- Hides and shields a ring of screws at the end of a robot arm's tube.
- Its seat is a groove round the tube, 13 mm wide and 1 mm deep. One side of the groove is open until the next casting is fitted. The screws go in after that, so the band must go on over the casting at the elbow, a barrel 88 mm across and 68 mm long, and then along the full tube.
- The tube outside the groove measures 52 × 41 mm, with its two wide sides crowned by 2.5 mm and corners of 5.5 mm.
- The screw heads lie 0.3 mm below the groove's floor.
- The band may stand up to 0.5 mm proud. It must stay put without adhesive, and come off by hand for service.
- Splashes, wiping and people's hands; no load.
- 1,600 a year.

To pass over the elbow's barrel, about 300 mm round, and then close into a groove, the band must stretch to nearly twice its length and recover. Silicone, which breaks at three times its length or more, does that and stands wiping, and a plain loop is easily compression moulded.

The loop follows the tube's outline and the width is the groove's 13 mm. The bore is 0.8 mm smaller all round than the groove's floor and the wall is 1.2 mm, so the free loop measures 50.8 × 39.8 mm outside. Fitted, it is stretched by 2π × 0.8 = 5.0 mm on a girth of about 159, or 3.2 %. A bore only 0.2 mm smaller than the floor would stretch it by 2π × 0.2 = 1.3 mm on 163, or 0.8 %. That is too little to keep it snug without adhesive: a moulding tolerance of ±0.4 mm on 50 can take all 0.8 %, and silicone grows by some 0.03 % per degree more than aluminium, so an arm 20 °C warmer takes another 0.6 %. Of the 3.2 %, these two leave 1.8 %, and a fingernail still lifts the band.

The thicker wall leaves it about 0.2 mm proud of the tube. The crowned sides help, as a stretched band presses on a curve but not on a flat.

The part in build123d (millimetres):

```python
"""Upper arm band."""

from dataclasses import dataclass
from build123d import *

LINK_BAND_W, LINK_BAND_T = 13, 1  # the groove's width and depth
BAND_WALL, BAND_GRIP = 1.2, 0.8  # the free loop's bore is smaller than the groove's floor by the grip, all round
LINK_CROWN, LINK_CORNER = 2.5, 5.5


@dataclass(frozen=True)
class Link:
    depth: float  # in the plane of the arm
    width: float  # over the crowned sides
    start: float  # tube ends, from the inner axis
    end: float
    middle: float  # of the tube, sideways from the axis of the arm's first joint

    @property
    def length(self):
        return self.end - self.start

    @property
    def socket(self):
        return self.depth - 7, self.width - 10


UPPER = Link(depth=52, width=41, start=47.5, end=232.5, middle=106)


def link_section(link, plane=Plane.XY, inset=0):
    """Flat front and back, crowned sides; u is the depth."""
    u, v = link.depth / 2, link.width / 2
    with BuildSketch(plane) as section:
        with BuildLine():
            for side in (1, -1):
                ThreePointArc((side * u, side * (v - LINK_CROWN)), (0, side * v), (-side * u, side * (v - LINK_CROWN)))
                Line((side * u, LINK_CROWN - v), (side * u, v - LINK_CROWN))
        make_face()
        fillet(section.vertices(), LINK_CORNER)
        if inset:
            offset(amount=-inset)
    return section.sketch


link = UPPER

with BuildPart() as band:
    extrude(link_section(link, inset=LINK_BAND_T + BAND_GRIP - BAND_WALL), LINK_BAND_W)
    extrude(link_section(link, inset=LINK_BAND_T + BAND_GRIP), LINK_BAND_W, mode=Mode.SUBTRACT)  # stretched on

result = band.part
```
